A joystick for moving a patient bed stands on a cranked steel tube beside the patient's head. This part joins that tube to the bed's frame.

Datum: centre of the tube's foot; x toward the head end, y outward.
- Tube: 36 diameter, 4 wall, standing on top, leaning 45.6° from the surface toward +x. The joystick's cable comes down inside it.
- Frame beam above: flat underside from y −190 to −120, M6 threads at −19.7/−155 and 22.3/−155.
- Load: 300 N down at the joystick, 241 mm toward +x.
- The outer end comes close to the laser's cabinet, where a hand could be caught. It carries a stick-on contact strip, 76 long and 12 thick, and behind it the part must not reach past y 23.
- 60 a year.

The tube stands 155 mm out from the screws, so the foot is a short cantilever that is bent and twisted at once. A flat plate of mild steel does it, laser-cut with its holes and welded to the tube.

It is 8 thick and 76 wide. At the line of the screws, 300 N gives 46 N m of bending and 72 N m of twist, together about 120 MPa, half of what the steel bears. The width also matches the contact strip's 76 mm. The two outer corners have radii of only 1 mm, which gives the strip 74 mm of flat backing. Radii of 10 would leave it 56: the last 10 mm at each end would hang free, and a hand caught there could bend the strip back without switching it.

The plate runs from y −190, the beam's inner edge, to y 22. Covering the whole beam gives the screws the longest lever against tipping. The outer end leaves 4 mm beside the tube for the weld. An 18 mm hole within the tube's 28 bore takes a grommet for the cable. The inner two corners have 10 mm radii, as people brush past them; at the outer two the strip, standing 12 mm proud, meets people first.

The model, in CadQuery:

```python
"""Pod foot. The brief's datum, the centre of the tube's foot, lies here at x = 384.7, y = 320, on the plate's top at z = 8; the axes run the same way."""

import math
import cadquery as cq

CLEAR = {3: 3.4, 4: 4.5, 5: 5.5, 6: 6.6, 8: 9, 10: 11}  # ISO 273


def polar(r, angle, x=0, y=0):
    return (x + r * math.cos(math.radians(angle)), y + r * math.sin(math.radians(angle)))


def moved(spots, x, y, angle=0):
    """Spots of a piece that stands at x, y and is turned by angle."""
    c, s = polar(1, angle)
    return [(x + u * c - v * s, y + u * s + v * c) for u, v in spots]


GROMMET_D = 18
RING_H = 22
KINK_X = -238
BACK_RISE = 5.4
RING_SEAT = 8
SPACER_T = 7
BED_BASE_Z = RING_SEAT + RING_H + SPACER_T
BED_BASE_T = 10
BED_BASE_TOP = BED_BASE_Z + BED_BASE_T
LIFT_CLOSED = 210
LIFT_DRAWN = 165
STAGE_T = 12
GUIDE_H = 40
CARRIER_T = 8
LIFT_PLATE_Z = BED_BASE_TOP + LIFT_CLOSED + LIFT_DRAWN
CROSS_PLATE_Z = LIFT_PLATE_Z + STAGE_T + GUIDE_H
CARRIER_Z = CROSS_PLATE_Z + STAGE_T + GUIDE_H
BEAM_W = 70
BEAM_H = 30
BEAM_Y = 165
BEAM_Z = CARRIER_Z + CARRIER_T + BEAM_H / 2
POD_SCREWS = (365, 407)
POD_Y = 320
POD_KNEE = (279, 734)
POD_RISE = 51

POD_SLOPE = POD_RISE - BACK_RISE  # against the back frame
_knee = moved([(POD_KNEE[0] - KINK_X, POD_KNEE[1] - BEAM_Z)], 0, 0, -BACK_RISE)[0]
POD_RISER = (_knee[1] + BEAM_H / 2) / math.sin(math.radians(POD_SLOPE))
POD_FOOT_X, POD_FOOT_END = _knee[0] - POD_RISER * math.cos(math.radians(POD_SLOPE)), POD_Y + 22

# The outer two corners are nearly square, to back the contact strip out to its ends
part = (
    cq.Workplane("XY", origin=(POD_FOOT_X, BEAM_Y - BEAM_W / 2, 0))
    .box(76, POD_FOOT_END - (BEAM_Y - BEAM_W / 2), 8, centered=(True, False, False))
    .edges("|Z and <Y")
    .fillet(10)
    .edges("|Z and >Y")
    .fillet(1)
)

result = (
    part.copyWorkplane(cq.Workplane("XY", origin=(0, 0, 8)))
    .pushPoints([(x, BEAM_Y) for x in POD_SCREWS])
    .hole(CLEAR[6])
    .pushPoints([(POD_FOOT_X, POD_Y)])
    .hole(GROMMET_D)
)
```
